On one side of a robot's wrist, three motor leads cross from the fixed housing to the part that nods. This piece shuts them in. Datum: the nodding axis on the housing's flat, milled face, x to the rear.
- Openings to close: a 110 mm bore at the origin, and a window that ends in a 36 mm radius about x = 268.
- An 80 mm journal turns in a bearing in the bore, and its 90 mm collar stands 6 mm proud.
- The leads loop up to 28 mm above the face.
- M6 threads at (−55, ±55), (135, ±64) and (317, 0).
- A flat gasket, 0.4 mm thick when squeezed, lies between.
- IP67, with weld spatter and knocks from bodywork.
- It rides at the end of a long arm, so weight counts.
- 500 a year.

Weight at the wrist loads every joint behind it, so this is aluminium A356 and not iron. It is sand cast over a core. Sheet would need a deep drawing tool for a shape like this, and 500 a year wouldn't repay it.

The outline is a belt round two circles, of 86 mm radius at the axis and 58 at the window. A land 17 mm wide runs all round it. It clears the bore by 14 mm and the window's end by 5, and all five screws pass through it, so the gasket is pressed along its whole length.

The inside is 29 mm high, 1 mm more than the leads need, under a 5 mm roof. The outer edge is rounded at 22 mm so that it slides off what it touches. The screws' seats are sunk 18 mm below the top of the roof, and with M6 × 25 screws the heads lie flush with the rounding. In seats 12 mm deep they would be open on their outer side, stand about 3 mm proud of the rounding and catch what should slide past. The lip outside each head is only about 1.5 mm thick at its foot, or 2.3 at the window's end, and thins to nothing. A knock may chip it, but neither the screw nor the gasket depends on it.

The model, in OpenSCAD:

```openscad
// Wrist cable cover.

$fn = 96;

STOCK = 3;
CLEARANCE = 6.6;
HEAD = 10;  // ISO 4762
CABLE_SIDE = [[0, 0, 86], [268, 0, 58]];
CABLE_SIDE_DEEP = 34;
SIDE_LAND = 17;

// sunk until the heads lie flush with the rounding
BOLT_SPOTS = [[-55, 55], [-55, -55], [135, 64], [135, -64], [317, 0]];
BOLT_GRIP = 16;
BOLT_SUNK = 18;

eps = 0.01;

// A belt outline carried from low to high, each (z, growth), with its top edge rounded.
module drafted(circles, low, high, crown) {
    lean = atan((low[1] - high[1]) / (high[0] - low[0]));
    inset = crown / cos(lean) - crown * tan(lean);
    steps = 24;
    hull()
        for (c = circles)
            translate([c[0], c[1], 0])
                rotate_extrude($fn = 180)
                    polygon([
                        [0, low[0]],
                        [c[2] + low[1], low[0]],
                        for (k = [0 : steps])
                            let (a = lean + (90 - lean) * k / steps)
                            [c[2] + high[1] - inset + crown * cos(a),
                             high[0] - crown + crown * sin(a)],
                        [0, high[0]]
                    ]);
}

module side_cover(circles, deep, crown) {
    // the draft starts STOCK below the joint face
    drafted(circles, [0, -2 * STOCK / (deep + STOCK)], [deep, -2], crown);
}

module side_room(circles, deep) {
    drafted(circles, [-STOCK, -SIDE_LAND], [deep, -SIDE_LAND - 1.5], 4);
}

// Screw holes and counterbores in the piece over the joint face.
module cleared() {
    for (spot = BOLT_SPOTS)
        translate(spot) {
            translate([0, 0, -eps])
                cylinder(d = CLEARANCE, h = BOLT_GRIP + 2 * eps);
            translate([0, 0, BOLT_GRIP])
                cylinder(d = HEAD + 1, h = BOLT_SUNK + STOCK);
        }
}

difference() {
    side_cover(CABLE_SIDE, CABLE_SIDE_DEEP, 22);
    side_room(CABLE_SIDE, CABLE_SIDE_DEEP - 5);
    cleared();
}
```
